- Magnetises one north pole of a four-pole, 1,800 rpm alternator rotor: at least 5,000 ampere-turns from a rectifier that gives 32 A.
- Datum: the rotor's axis, z out along the pole.
- The insulated pole is 98 mm wide and 296 long, with 5 mm corners. Insulation under the pole shoe starts at z = 114.
- Beyond each end of the pole, two steel rods hold the coil in through an insulating angle, whose underside is also at z = 114.
- The neighbouring poles stand at 90° with equal coils. Keep at least 4 mm from the 45° plane between them.
- A wedge between neighbours bears on the coil's outer flank, through 1 mm of board. That flank must be flat and parallel to the pole from z = 92 outward, 84 from the pole's centre plane.
- Must stand 2,250 rpm. Cooled by the machine's own air.
- 2,400 a year.

At 32 A, 160 turns give 5,120 ampere-turns. Enamelled copper wire of 2.8 mm has 6.16 mm², so it carries 5.2 A/mm², which moving air can cool.

The room between two poles is a wedge, and the section follows it. The coil is only 3 thick at z = 58.5 and grows at 45° to 35 at z = 90.5. Its sloping face therefore runs parallel to the plane between the poles, 4.6 away. From there to z = 114 the flank is straight, which gives the wedge its flat seat. A plain rectangle 35 thick from the root would run into the next coil.

The section is about 1,430 mm². Laid square at 2.9 over the enamel, 160 turns need 1,346, so they fit.

It is wound directly on the insulated pole, anticlockwise as seen from the air gap for a north pole. Varnish then locks the turns together. At 2,250 rpm the 1.2 kg of copper beyond each end of the pole, 92 mm from the axis, pulls outward with about 6 kN, which the rods take. The pole shoe holds the coil's sides. The top's inner and outer rims have a 1 mm chamfer.

The part in CadQuery (millimetres):

```python
"""Field coil."""

import cadquery as cq

CORE_X = (-560, -280)
CORE_L = CORE_X[1] - CORE_X[0]
POLE_W = 96
SHOE_R = 115
COIL_BUILD = 35
COIL_ROOT, COIL_TOE, COIL_CORNER, FORMER_T, LINER_T = 58.5, 3, 5, 5, 1  # COIL_TOE: the build at the root
COIL_EYE, COIL_KNEE, COIL_TOP = POLE_W + 2 * LINER_T, COIL_ROOT + COIL_BUILD - COIL_TOE, SHOE_R - LINER_T
DAMPER_PLATE_T = 3

length, width = CORE_L + 2 * (DAMPER_PLATE_T + FORMER_T), COIL_EYE

eye = (
    cq.Workplane("XY")
    .rect(length, width)
    .extrude(SHOE_R)
    .edges("|Z")
    .fillet(COIL_CORNER)
)

result = (
    cq.Workplane("XY", origin=(0, 0, COIL_ROOT))
    .rect(length + 2 * COIL_BUILD, width + 2 * COIL_BUILD)
    .extrude(COIL_TOP - COIL_ROOT)
    .edges("|Z")
    .fillet(COIL_CORNER + COIL_BUILD)
    .faces("<Z")
    .edges()
    .chamfer(COIL_KNEE - COIL_ROOT)
    .cut(eye)
    .faces(">Z")
    .edges()
    .chamfer(LINER_T)
)
```
